In each of a motor's 18 stator slots something must keep a 400 V winding off the steel. The core is 75 mm long. Seen from the shaft axis, a slot runs from a radius of 26.2 mm out to 38.5 mm. Its straight walls open outward at 20° to each other and run into a round bottom of 3.57 mm radius centred at 34.93 mm. Wires are drawn in from the bore side and bend round the core's end faces. A separate wedge, drawn in with the wires, closes the slot's mouth, and resin then fills the rest. The winding runs at up to 130 °C. Yearly need: 90,000.

Every tenth of a millimetre here is taken from the copper, so I use film: PET, 0.25 mm thick, cut on a steel-rule die and folded hot over a mandrel so that it keeps its shape in the slot.

- The fold follows the slot's bottom at 3.57 mm outside radius. It turns through 200°, more than a half circle, because the walls close in by 20° toward the bore.
- The legs are 8.2 mm long and run right down to the tooth tips, so no steel is bare beside the wires.
- The length is 81 mm. The 3 mm that stand out at each end keep the wires off the core's sharp edges, where they start to bend.
- PET is near its limit at 130 °C, so its ageing is to be tested.

CAD program (CadQuery, mm):

```python
"""Slot liner. Film folded round the slot's bottom; the origin is the centre of the fold."""

import math
import cadquery as cq

SHEET_T = 0.5
SHEETS = 150
SLOTS = 18
TOOTH_W = 5
TOOTH_TIP_R = 26.2
SLOT_BOTTOM_R = 38.5
FILM_T = 0.25
LINER_CUFF = 3
CORE_L, SLOT_PITCH = SHEETS * SHEET_T, 360 / SLOTS
SLOT_R = (SLOT_BOTTOM_R + TOOTH_W / 2) / (1 + math.sin(math.radians(SLOT_PITCH / 2)))  # centre of the slot's round bottom
SLOT_ROUND = SLOT_BOTTOM_R - SLOT_R
LINER_L = CORE_L + 2 * LINER_CUFF


def polar(r, angle):
    return r * math.cos(math.radians(angle)), r * math.sin(math.radians(angle))


def folded(radius, fold, leg):
    """The section of film that is folded through an angle about the origin, with its legs toward -X."""
    reach = cq.Vector(*polar(leg, fold / 2 + 90))
    outer, inner = cq.Vector(*polar(radius, fold / 2)), cq.Vector(*polar(radius - FILM_T, fold / 2))
    side = [(p.x, p.y) for p in (outer, outer + reach, inner + reach, inner)]
    other = [(x, -y) for x, y in side]
    return (
        cq.Workplane("XY")
        .polyline(side)
        .threePointArc((radius - FILM_T, 0), other[3])
        .lineTo(*other[2])
        .lineTo(*other[1])
        .lineTo(*other[0])
        .threePointArc((radius, 0), side[0])
        .close()
    )


LINER_LEG = (SLOT_R - SLOT_ROUND * math.sin(math.radians(SLOT_PITCH / 2)) - TOOTH_TIP_R) / math.cos(math.radians(SLOT_PITCH / 2))  # right down to the tooth tips
LINER = (SLOT_ROUND, 180 + SLOT_PITCH, LINER_LEG)

result = folded(*LINER).extrude(LINER_L)
```
